- Needed: 800 a year, two in each plate stacker.
- The part joins a horizontal sheet-metal fork, which lifts plates, to the block of an upright ball guide. It must keep the fork square to the guide.
- Datum: the guide block's face and the fork's underside.
- Guide block: 20 mm wide and 29 mm long, its upper end 6 mm below the fork. It has four M3 threads, 3 mm deep, 15 mm apart across and 10 mm apart along, centred 20.5 mm below the fork.
- Fork: 3 mm aluminium, resting on top and screwed from above.
- The knee travels 53 mm through an opening in a fixed shelf. The opening's edge is 12 mm from the block's face, and it is 35 mm wide. Screw heads have to pass too.
- Load: the lift can stall at 122 N. If a plate jams on the posts 38 mm from the lift's axis, that is 4.6 Nm.
- Liquid may drip on it.

Squareness is the whole task, and a folded angle would depend on its bend. I mill a solid block of 6061 and finish the guide's face and the fork's seat in one set-up.

- It is 7.5 mm thick. An M3 x 10 screw then enters the guide block by 2.5 mm and doesn't reach the bottom of its 3 mm thread. With 3 mm heads the stack is 10.5 mm, which passes the shelf with 1.5 mm to spare.
- It is 28 mm wide, so 3.5 mm stays free on each side of the opening.
- It reaches 30.5 mm down, 5 mm past the lower pair of guide screws.
- Two M3 threads, 8 mm deep and 18 mm apart, hold the fork. Their drill holes end 4.3 mm above the upper guide screws' holes.

In a jam the fork pries on half the knee's thickness: 4,600 Nmm / 3.75 mm = 1.2 kN, or 0.6 kN a screw. That is why the threads are more than two diameters deep.

The part in build123d (millimetres):

```python
"""Fork knee. z counts from the fork's underside, x from the lift's axis: the guide block's face is at x = -41."""

from build123d import *

CORE = {2.5: 2.05, 3: 2.5, 4: 3.3}  # tap drills
MGN9 = (9, 6.5, 20, 3, 3, 20, 29, 10, 15, 10, 3)
STACK_X = 57
SPINE_T = 12
LIFT_BLOCK_Z = -20.5
KNEE_T = 7.5
CUT = Mode.SUBTRACT
X = Vector(1, 0, 0)
Z = Vector(0, 0, 1)
SIDES = (-1, 1)


def outline(*corners, mode=Mode.ADD):
    """A polygon in the open sketch; a corner's third number is its radius."""
    anticlockwise = sum(a[0] * b[1] - a[1] * b[0] for a, b in zip(corners, corners[1:] + corners[:1])) > 0
    face = Face(Wire.make_polygon([c[:2] for c in corners[::1 if anticlockwise else -1]]))
    for x, y, r in (c for c in corners if c[2:] and c[2]):
        face = face.fillet_2d(r, [face.vertices().sort_by_distance((x, y, 0))[0]])
    add(face, mode=mode)


def rect(x0, x1, y0, y1, r=0, mode=Mode.ADD):
    outline((x0, y0, r), (x1, y0, r), (x1, y1, r), (x0, y1, r), mode=mode)


def grid(dx, dy, x=0, y=0):
    return [(x + i * dx / 2, y + j * dy / 2) for i in SIDES for j in SIDES]


def spots(points, way):
    """Places whose -z points along the way that a drill or screw goes in."""
    return [Location(Plane(p, z_dir=-way)) for p in points]


def disc(d, z0, z1, mode=Mode.ADD):
    with Locations((0, 0, (z0 + z1) / 2)):
        Cylinder(d / 2, abs(z1 - z0), mode=mode)


def holes(points, way, d, depth, counterbore=None, sink=0):
    with Locations(*spots(points, way)):
        disc(d, -depth, 0, CUT)
        if counterbore:
            disc(counterbore[0], -counterbore[1], 0, CUT)
        if sink:
            Cone(d / 2, sink / 2, (sink - d) / 2, align=(Align.CENTER, Align.CENTER, Align.MAX), mode=CUT)


def tapped(points, way, m, depth):
    """Blind threads, with the tap drill's run-out."""
    holes(points, way, CORE[m], depth + m / 2, (m, depth))


KNEE_X = SPINE_T / 2 + MGN9[7] - STACK_X
KNEE_SCREWS = [(KNEE_X + KNEE_T / 2, s * 9) for s in SIDES]
FORK_SCREWS = [(KNEE_X + KNEE_T, y, z) for y, z in grid(*MGN9[8:10], y=LIFT_BLOCK_Z)]

with BuildPart() as knee:
    with BuildSketch(Plane.YZ.offset(KNEE_X)):
        rect(-14, 14, LIFT_BLOCK_Z - 10, 0, 1)
    extrude(amount=KNEE_T)
    holes(FORK_SCREWS, -X, 3.4, KNEE_T)
    tapped(KNEE_SCREWS, -Z, 3, 8)

result = knee.part
```
